Design the upright on which a buoy's water probes are lowered by hand. It carries 2.1 kg and stands in fresh water.

Heights count from its lower end.
- The lower end sits in a plastic holder 20 mm thick, in a pocket 20.4 mm square. At 13 mm an M6 bolt crosses it from side to side, 0.5 mm behind the axis. At the same height an M5 screw, with an 8.5 mm head, draws the front wall forward; it is put in from behind.
- It slides in a guide with a way 20.4 mm square and 70 long, whose lower end is at 20.5 mm when the probes are up. Travel is 225 mm, in five equal steps.
- 45 mm above the guide's lower end, a knob screw comes from the right. Its 7 mm point is followed by a 90 degree cone.
- A 4 mm handle plate surrounds the top.

At full depth, a boat may knock the probes with 100 N, 297.5 mm below the guide. The user must see when a step is reached. 100 a year.

A 20 mm square tube fits pocket and way with 0.4 mm of play and can't twist. I take 304 with a 2 mm wall, sawn to 320 mm: 20 in the holder, 70 in the guide, 225 of travel, 1 of overrun and 4 for the handle.

Six holes in the right wall, from 65.5 mm up and 45 apart, take the knob. They are 7.2 mm wide and countersunk to 9.6, so the cone pulls the hole into line and then clamps. At full depth one of them lies just at the guide's mouth, where the knock makes 29.8 N m. The section there sees about 60 MPa; even tripled at the hole's edge, that stays below 304's 205.

Four 2.5 mm marks in the left wall meet the guide's top at the middle settings. The two ends have stops.

At the foot, the rear wall has a 9.5 mm opening for the screw's head and the front wall a 5.2 mm hole. A 6.4 mm hole crosses both side walls for the bolt.

The part in OpenSCAD (millimetres):

```openscad
// Staff.

$fn = 96;
eps = 0.01;

TUBE = 20;
TUBE_WALL = 2;
TUBE_R = 2.4;
TRAVEL = 225;
OVERRUN = 0.5;  // from the first and the last setting to the stops, well within the 2 that the knob's point draws in
STAFF_HOLE = 5.2;
HEAD_WAY = 9.5;
GUIDE_H = 70;
CARRIER_T = 20;
STAFF_SCREW_Z = 13;
// an M6 bolt through holder and staff carries the sonde, and lies so far behind the staff screw's head
CROSS_HOLE = 6.4;
CROSS_OFF = 0.5;
HANDLE_T = 4;
STAFF_L = CARRIER_T + GUIDE_H + TRAVEL + 2 * OVERRUN + HANDLE_T;
// countersunk holes for the knob, and marks that meet the guide's top when one is in line
NOTCH_D = 7.2;
NOTCH_CONE = 9.6;
NOTCH_STEPS = 5;
MARK_D = 2.5;
KNOB_Z = 45;
NOTCHES = [for (k = [0 : NOTCH_STEPS]) CARRIER_T + OVERRUN + KNOB_Z + k * TRAVEL / NOTCH_STEPS];
MARKS = [for (k = [1 : NOTCH_STEPS - 1]) NOTCHES[k] + GUIDE_H - KNOB_Z];
LEFT = [0, -90, 0];
RIGHT = [0, 90, 0];
BACK = [-90, 0, 0];


module rounded_square(size, r) {
    offset(r = r) square(size - 2 * r, center = true);
}

module tube_section() {
    difference() {
        rounded_square(TUBE, TUBE_R);
        rounded_square(TUBE - 2 * TUBE_WALL, TUBE_R - TUBE_WALL);
    }
}

// From the staff's axis out through one wall, with a 90 degree countersink
module notch() {
    sink = (NOTCH_CONE - NOTCH_D) / 2;
    rotate_extrude()
        polygon([
            [0, 0],
            [NOTCH_D / 2, 0],
            [NOTCH_D / 2, TUBE / 2 - sink],
            [NOTCH_CONE / 2 + eps, TUBE / 2 + eps],
            [0, TUBE / 2 + eps]
        ]);
}

difference() {
    linear_extrude(STAFF_L) tube_section();

    translate([0, 0, STAFF_SCREW_Z]) rotate(BACK) {
        cylinder(d = STAFF_HOLE, h = TUBE + 2 * eps, center = true);
        cylinder(d = HEAD_WAY, h = TUBE / 2 + eps);
    }

    translate([0, CROSS_OFF, STAFF_SCREW_Z]) rotate(RIGHT)
        cylinder(d = CROSS_HOLE, h = TUBE + 2 * eps, center = true);

    for (z = NOTCHES)
        translate([0, 0, z]) rotate(RIGHT) notch();

    for (z = MARKS)
        translate([0, 0, z]) rotate(LEFT) cylinder(d = MARK_D, h = TUBE / 2 + eps);
}
```
